A robot's head turns on this plate, and its motor stands there. Datum: head axis at the plate's underside; y rearward.

- Four posts below, M5: (±44, −29 and 59).
- Bearing housing on top, 56 across, M4 threads on radius 23.5. Its lower bearing's outer ring, 37 across, rests on the plate; a 28 mm sleeve turns inside.
- A 6 mm stop pin turns with the head on radius 22, pointing forward at rest, its tip 3 up. It must stop at 50° each way, at 0.6 N m.
- Motor plate on top, 70 × 50 about (0, 60), M4 at 56 × 28, slides 3 each way to tension a belt. Screw heads on a 31 square and a 24 mm pulley pass down through.
- Home switch below: M3 at (0, −42.5).
- Room: an oval reaching 125 sideways, 100 ahead, 115 behind.
- 100 a year.

Bearing, motor and end stops must keep their places to each other, so one flat part holds all three. It is laser-cut from 4 mm S235, tapped and zinc-plated, 104 by 140 mm.

The 34 mm bore clears the turning sleeve by 3 mm all round and still leaves an edge under the bearing's outer ring. A sector cut from the same bore forms the end stops. It reaches radius 26 mm and 57.8° to each side, which is 50° plus half the pin's width. At 0.6 N m the pin presses with only 27 N. The housing's screws sit at −10, 50, 130 and 190°, away from that sector.

The motor window is 40 by 46 mm. The motor's screw heads span about 37 mm and move 3 mm each way, so they stay free along the slide. The motor plate's holes are tapped here, which lets the belt be clamped from above.

The model, in build123d:

```python
"""Neck plate."""

import math
from build123d import *

CLEAR = {3: 3.4, 4: 4.5, 5: 5.5, 6: 6.6, 8: 9}  # clearance holes for screws
FAR = 800  # length of a cut that goes through everything
NECK_BORE = 34
PLATE = 4
UPRIGHT_Y = 15
NECK_POSTS = (88, 88)
NECK_PLATE = (104, 140)
HOUSING_BOLT_R = 23.5
HOUSING_BOLTS = (-10, 50, 130, 190)
STEPPER_Y = 60
MOTOR_PLATE_SCREWS = (56, 28)
MOTOR_WINDOW = (40, 46)
PAN_STOP = 50
STOP_PIN_R = 22
STOP_PIN = (6, 24)
HOME_Y = -42.5


def grid(width, depth, at=(0, 0)):
    """The corners of a hole pattern; a size of 0 gives a pair."""
    return [(at[0] + x, at[1] + y) for x in sorted({width / 2, -width / 2}, reverse=True) for y in sorted({depth / 2, -depth / 2})]


def ring(radius, angles, at=(0, 0)):
    return [(at[0] + radius * math.cos(math.radians(a)), at[1] + radius * math.sin(math.radians(a))) for a in angles]


NECK_POST_AT = grid(*NECK_POSTS, (0, UPRIGHT_Y))


def bore(points, diameter, plane=Plane.XY):
    """Holes right through the part that is being built, square to the plane."""
    add([Solid.make_cylinder(diameter / 2, 4 * FAR, Plane(plane.from_local_coords((*p, -2 * FAR)), x_dir=plane.x_dir, z_dir=plane.z_dir)) for p in points], mode=Mode.SUBTRACT)


with BuildPart() as plate:
    with BuildSketch():
        with Locations((0, UPRIGHT_Y + 3)):
            RectangleRounded(*NECK_PLATE, 8)
        Circle(NECK_BORE / 2, mode=Mode.SUBTRACT)
        with BuildLine():  # the stop pin swings in this sector
            edge = PAN_STOP + math.degrees(math.asin(STOP_PIN[0] / 2 / STOP_PIN_R))
            rim = ring(STOP_PIN_R + 4, (270 - edge, 270, 270 + edge))
            ThreePointArc(*rim)
            Polyline(rim[-1], (0, 0), rim[0])
        make_face(mode=Mode.SUBTRACT)
        with Locations((0, STEPPER_Y)):
            RectangleRounded(*MOTOR_WINDOW, 3, mode=Mode.SUBTRACT)
    extrude(amount=PLATE)
    bore(ring(HOUSING_BOLT_R, HOUSING_BOLTS), CLEAR[4])
    bore(NECK_POST_AT, CLEAR[5])
    bore(grid(*MOTOR_PLATE_SCREWS, (0, STEPPER_Y)), 4)
    bore([(0, HOME_Y)], 3)

result = plate.part
```
